A camera head weighing on its tilt axis with 7.7 N m, and with up to 20 N m at peak, must stay put when the power is off, and there is no brake. This worm drives a bronze wheel of 50 teeth, module 1.25, at a centre distance of 40 mm and a ratio of 50:1. Along the worm's axis, from the wheel's middle, bearings 8 × 22 × 7 sit at -28 to -21 and 23.5 to 30.5, and a belt pulley with an 8 mm bore and a set screw sits at 35 to 55. The aluminium block that holds the bearings is open to the wheel from -20 to 20, and everything enters it through the outer bearing's 22 mm seat. Pan and tilt use one each: 300 a year, greased, in a sealed housing.

A ratio of 50:1 on 50 teeth means a single start. The centres leave 80 - 62.5 = 17.5 mm for the pitch diameter, so with a lead of 3.93 mm the lead angle is 4 degrees. That is flat enough for a friction of 0.07 to hold the head, and greased steel on bronze gives more at rest.

The thread is 20 mm across, so the worm passes the 22 mm seat in one piece with its shaft. It is 24 mm long, about six turns, inside the 40 mm window. Shoulders of 11 mm bear on the inner rings only and take the thrust, which is 20 / 0.03125 = 640 N at peak.

I turn it from 42CrMo4 and harden the thread by induction, because it slides on bronze under load. The flanks are polished and the 8 mm journals ground. A flat 0.5 mm deep takes the pulley's set screw, so the screw's burr can't jam the pulley on the shaft.

CAD program (CadQuery, mm):

```python
"""Worm. Right-handed and single-start; its lead angle of 4 degrees holds the head without a brake."""

from math import pi, radians, tan
import cadquery as cq

MODULE = 1.25
WORM_PITCH_D = 17.5
LEAD = pi * MODULE
WORM_BLOCK, WORM_BEARING, WORM_L, WORM_END = (31, -60, -27, 15), (8, 22, 7), 24, 55  # 608
WORM_SHIM = (15, 21, 0.5)  # DIN 988; each is chosen 0 to 0.05 thicker than the worm's end play without it, so that the motor plate preloads both bearings
PULLEY_X = 35

PRESSURE_ANGLE = 20
WORM_OD = WORM_PITCH_D + 2 * MODULE
WORM_ROOT = WORM_PITCH_D - 2.5 * MODULE
WORM_BEARING_X = (3 - WORM_BLOCK[0], WORM_BLOCK[0] - WORM_SHIM[2] - WORM_BEARING[2])
WORM_SHOULDER = 11
# Corners (diameter, z)
WORM_BLANK = [
    (0, WORM_BEARING_X[0]), (WORM_BEARING[0], WORM_BEARING_X[0]),
    (WORM_BEARING[0], WORM_BEARING_X[0] + WORM_BEARING[2]), (WORM_SHOULDER, WORM_BEARING_X[0] + WORM_BEARING[2]),
    (WORM_SHOULDER, -WORM_L / 2), (WORM_OD, -WORM_L / 2), (WORM_OD, WORM_L / 2), (WORM_SHOULDER, WORM_L / 2),
    (WORM_SHOULDER, WORM_BEARING_X[1]), (WORM_BEARING[0], WORM_BEARING_X[1]),
    (WORM_BEARING[0], WORM_END), (0, WORM_END),
]  # fmt: skip
WORM_GROOVE_TIP = LEAD / 2 - 2.5 * MODULE * tan(radians(PRESSURE_ANGLE))
WORM_FLAT = (0.5, PULLEY_X, PULLEY_X + 8)

worm = (
    cq.Workplane("XZ")
    .polyline([(d / 2, z) for d, z in WORM_BLANK])
    .close()
    .revolve(360, (0, 0), (0, 1))
    # bearing shoulders
    .edges(cq.selectors.RadiusNthSelector(1))
    .filter(lambda e: abs(e.Center().z) > WORM_L / 2 + 1)
    .chamfer(0.3)
    # thread ends
    .edges(cq.selectors.RadiusNthSelector(-1))
    .chamfer(1.5)
    # shaft ends
    .faces("<Z or >Z")
    .edges()
    .chamfer(0.5)
)

# The flanks are turned, hardened and polished instead of being ground
# The mesh is packed with an adhesive synthetic gear grease
rise = WORM_OD / 2 + 0.2 - WORM_ROOT / 2
mouth = WORM_GROOVE_TIP / 2 + rise * tan(radians(PRESSURE_ANGLE))
turn = (
    cq.Workplane("XZ")
    .polyline([
        (WORM_ROOT / 2, -WORM_GROOVE_TIP / 2),
        (WORM_ROOT / 2 + rise, -mouth),
        (WORM_ROOT / 2 + rise, mouth),
        (WORM_ROOT / 2, WORM_GROOVE_TIP / 2),
    ])
    .close()
    .sweep(cq.Wire.makeHelix(LEAD, LEAD, WORM_PITCH_D / 2), isFrenet=True)
)
for k in range(-4, 3):
    worm = worm.cut(turn.translate((0, 0, (k + 0.5) * LEAD)))

depth, start, end = WORM_FLAT
flat = (
    cq.Workplane("XY")
    .box(WORM_OD, 2 * WORM_OD, end - start, centered=(False, True, False))
    .translate((WORM_BEARING[0] / 2 - depth, 0, start))
)

result = worm.cut(flat)
```
